The test button of a relay travels further than the armature it pushes. A small sprung piece inside the button's stem must pass on the push and then give way. Measure from the inner face of the lip at the stem's mouth.

- The stem's bore is 2.0 mm in diameter. The lip's hole is 1.4 mm and the lip is 0.7 mm thick. The lip is formed by hot staking, once the spring and this piece are in.
- A spring 1.8 mm in diameter presses from behind, with 1.9 N at rest and 7.3 N at full stroke. Its front end rests 1 mm behind the lip.
- The armature's post stands 2.15 mm beyond the lip's inner face at rest and 0.8 mm at full stroke. It tilts by 2.6 degrees meanwhile. At rest a gap must remain, so that the button never holds the contacts.
- Plastics must be V-0. Ambient is -40 to +70 C.
- Yearly need: 500,000, one per relay.

Two diameters do the whole job. A collar of 1.85 mm slides in the bore and cannot pass the lip; a nose of 1.2 mm reaches through the lip's hole with 0.1 mm of play all round.

The collar is 1 mm long, which fills the space between spring and lip. The nose is 1.9 mm long, so it stops 2.15 - 1.9 = 0.25 mm short of the post at rest. At full stroke the post is 0.8 mm from the lip, and the plunger has been pushed back by 1.9 - 0.8 = 1.1 mm.

The tip is rounded by 0.4 mm, so no sharp edge scrapes the post as that tilts. At 7.3 N the nose carries 7.3 / 1.13 = 6.5 MPa.

It is injection moulded in PA6 V0, which slides dry in the stem. The mould parts at the shoulder, so this tiny piece needs no slides.

The model, in CadQuery:

```python
"""Button plunger. It pushes the armature's post, and gives way so that the button can travel on.

It stands nose up: z = 0 is the collar's back, where the spring presses; at rest the lip's inner face is at z = 1.
The values named _Y count from another zero, so only their differences matter here.
"""

import cadquery as cq

PLUNGER_D = 1.85
PLUNGER_Y = 6
NOSE_D = 1.2
NOSE_Y = 8.9
LIP_Y = 7

collar, tip = LIP_Y - PLUNGER_Y, NOSE_Y - PLUNGER_Y

result = (
    cq.Workplane("XZ")
    .lineTo(PLUNGER_D / 2 - 0.15, 0)
    .tangentArcPoint((0.15, 0.15))
    .lineTo(PLUNGER_D / 2, collar)
    .lineTo(NOSE_D / 2, collar)
    .lineTo(NOSE_D / 2, tip - 0.4)
    .tangentArcPoint((-0.4, 0.4))
    .lineTo(0, tip)
    .close()
    .revolve(360, (0, 0), (0, 1))
)
```
